We need one spacer bar that serves ten places in a helicopter drone's frame. It joins two upright side plates whose inner faces are 210 mm apart. One M5 screw comes through each 3 mm plate, on the bar's axis, and reaches 9 mm past the plate.

Trays, a payload plate, tank fittings and landing-gear braces fasten to the bar with M4 screws. Measured from mid-length, these sit at 30 mm and 80 mm on both sides.

The worst place is at the rear legs. On landing, a brace pulls at each 30 mm position with 2,500 N, outward and 41 degrees below level. The brace's 4 mm eye is screwed to the bar's rear face, so the pull acts 8 mm behind the bar's axis. Outdoor use. 400 a year.

A landing decides the section. The brace's downward share is 2,500 × sin 41° = 1,640 N, acting 75 mm from the side plate, so the bar bends with 123 N m. A 12 mm square bar with a 4 mm hole at mid-height has a section modulus of 277 mm³, which gives 444 MPa. The outward share, 2,500 × cos 41° = 1,890 N, adds 20 MPa over the 96 mm² left at the hole. Acting 8 mm behind the axis, it also bends the bar sideways with 15 N m; the section modulus that way is 192 mm³, which adds 79 MPa. The lower rear edge so reaches 543 MPa. 7075-T6 yields near 500, so a square bar would be overstressed by about 9% at the rear legs; 6061-T6, at about 275, would bend far sooner.

The downward shares twist the bar too, with 1,640 N × 8 mm = 13 N m at each end. One M5 screw that clamps with 6 kN holds about 6 N m by friction (0.2 at a radius of 5 mm), so the bar would turn and bend the braces. The rear legs' place therefore has a bar of its own: 12 mm thick and 25 mm high, with the M4 holes and the first M5 screws 6 mm above its lower edge, and a second M5 screw through each plate, 13 mm above the first. In that bar the stress stays under 200 MPa: 7075-T6 keeps a margin of 2.5 to yield, where 6061-T6 would keep 1.4. Against the twist each screw takes 13 / 0.013 = 1,000 N; with half the downward share that makes about 1,300 N sideways.

A square bar at the front legs would be twisted the same way: its braces pull at the 80 mm positions, also 8 mm behind the axis. One screw's 6 N m holds a downward share of only 6 / 0.008 = 750 N there. A pull as strong as the rear's, 44 degrees below level, brings 2,500 × sin 44° = 1,740 N, or 14 N m at each end. That place has a bar 12 mm high and 25 mm from front to rear, with the first end holes 6 mm from its rear face, and a second M5 screw through each plate, 13 mm ahead of the first. The downward and outward shares together stress it to less than 120 MPa. The rear screw then takes 1,740 × 21 / 13 = 2,800 N sideways; an M5 screw shears at 6 kN or more. A higher bar would meet the engine.

So no one bar serves all ten places: the square one is too weak at the legs, and bars 25 mm wide at the other eight places would add 0.7 kg to each drone. Nor do the legs share one: laid flat like the front's, the rear's would reach about 250 MPa, and upright it would meet the engine at the front. The square bar serves eight, and the legs' two bars serve one place each. They are three separate pieces: the program builds each by itself, and its result is the square one. The side plates' designer is asked for two more 5.5 mm holes in each plate, 13 mm from the present ones: at the rear legs upward along the bar's rear face, at the front legs ahead, square to that face. Both bars lean with their legs. Four more of the M5 screws go in there.

Square and flat stock needs no profiling: it is sawn to 210 mm, then drilled and tapped in a jig. The flat sides seat trays and brace eyes directly.

Each M5 thread in the ends is 11 mm deep, 2 mm more than the screw reaches. The four M4 threads go right through, so a screw can enter from either side; only in the front legs' bar do they end 12 mm below its rear face. All the square bars carry the full pattern, and any of them fits any place but the two at the legs. Anodising protects them outdoors.

CAD program (build123d, mm):

```python
"""Cross beams: the square one, and one each for the rear and the front legs."""

from build123d import *

FRAME_Y = 105
BEAM, BEAM_HOLES = 12, (30, 80)
SECOND_SCREW = 13  # from the first end screw; the legs' bars are wider by as much
PITCH = {3: 0.5, 4: 0.7, 5: 0.8, 6: 1, 8: 1.25}
X, Y, Z = Vector(1, 0, 0), Vector(0, 1, 0), Vector(0, 0, 1)


def at(point, out=Z, x=None):
    """A place whose z axis points out of the work."""
    out = Vector(out).normalized()
    x = Vector(x) if x is not None else (X if abs(out.X) < 0.9 else Y)
    return Plane(point, x_dir=x - out * x.dot(out), z_dir=out).location


def bore(mouth, d, depth):
    """A plain hole in the piece being built."""
    add(Solid.make_cylinder(d / 2, depth, Plane(mouth * Pos(0, 0, -depth))), mode=Mode.SUBTRACT)


def tapped(mouth, d, depth):
    """A blind thread, with its core hole running on below it."""
    bore(mouth, d, depth)
    bore(mouth, d - PITCH[d], depth + 2.5 * PITCH[d])


def cross_beam(up=0, ahead=0):
    """y is up and z to the rear; a bar that is wider upward or ahead has a second screw at each end."""
    with BuildPart() as beam:
        with Locations((0, up / 2, -ahead / 2)):
            Box(2 * FRAME_Y, BEAM + up, BEAM + ahead)
        for s in (1, -1):
            for y, z in {(0, 0), (up, -ahead)}:
                tapped(at((s * FRAME_Y, y, z), s * X), 5, 11)
            for x in BEAM_HOLES:
                tapped(Pos(s * x, 0, BEAM / 2), 4, BEAM)
    return beam.part


# pieces of their own, one of each to a drone
rear_legs_beam = cross_beam(up=SECOND_SCREW)
front_legs_beam = cross_beam(ahead=SECOND_SCREW)  # under the engine

result = cross_beam()  # the square bar, for the other eight places
```
